- Two of these, one above and one below, hold a folding outrigger to the side of a lifting machine. There is an outrigger on each side, so 800 are needed a year.
- Datum: the outrigger's upright hinge axis. The machine's side panel is 50 mm inboard of it.
- Hinge pin: 24.85 mm. The outrigger is a 60 mm square tube.
- A 16 mm lock pin, 52 mm from the hinge, holds the tube either straight out or folded straight back.
- A 20 mm round stop stands between the two plates, 40 mm ahead of the hinge and 37 mm outboard.
- Load: 5 kN upwards, 550 mm outboard of the hinge. Over the pair's spacing of 72 mm this puts 38 kN into each plate, in its plane.
- Mud and rain.

A lean pulls one plate and pushes the other along its plane, so flat plate is enough: 10 mm S355, laser-cut and welded to the panel.

The hinge hole is reamed to 25 mm with both plates in line, because the pin passes through both. Bearing pressure there is 38,000 / (25 x 10) = 152 MPa. Across the hinge and two lock holes 98 mm of the 156 mm width remains, which gives 39 MPa.

Three 16.5 mm lock holes lie on the 52 mm radius: one outboard, one ahead and one behind. Each plate uses only two. A plate with two would also fit both sides, but turned over for one of them. The third makes the holes as symmetric as the outline, so one piece fits left and right, above and below, with either face up. The outer corners are cut away but still cover the stop, which is welded between the plates.

CAD program (OpenSCAD, mm):

```openscad
// Leg plate. Hinge hole at the origin, lock holes for the spread and the folded leg.

$fn = 96;

PANEL_Y = 320;
LEG_HINGE_Y = 370;
LEG_LOCK = 52;
LEG_PLATE_T = 10;
LEG_PIN_D = 25;
LOCK_HOLE = 16.5;

half_width = 78;
corner_r = 20;
back = PANEL_Y - LEG_HINGE_Y;

// Rounded at the front and shoulders, square at the back.
module outline() {
    hull() {
        offset(r = corner_r) offset(delta = -corner_r)
            polygon([
                [half_width, back],
                [half_width, 14],
                [22, LEG_LOCK + 26],
                [-22, LEG_LOCK + 26],
                [-half_width, 14],
                [-half_width, back]
            ]);
        translate([-half_width, back])
            square([2 * half_width, corner_r]);
    }
}

linear_extrude(height = LEG_PLATE_T)
    difference() {
        outline();
        circle(d = LEG_PIN_D);
        for (a = [0, 90, 180])
            rotate(a) translate([LEG_LOCK, 0]) circle(d = LOCK_HOLE);
    }
```
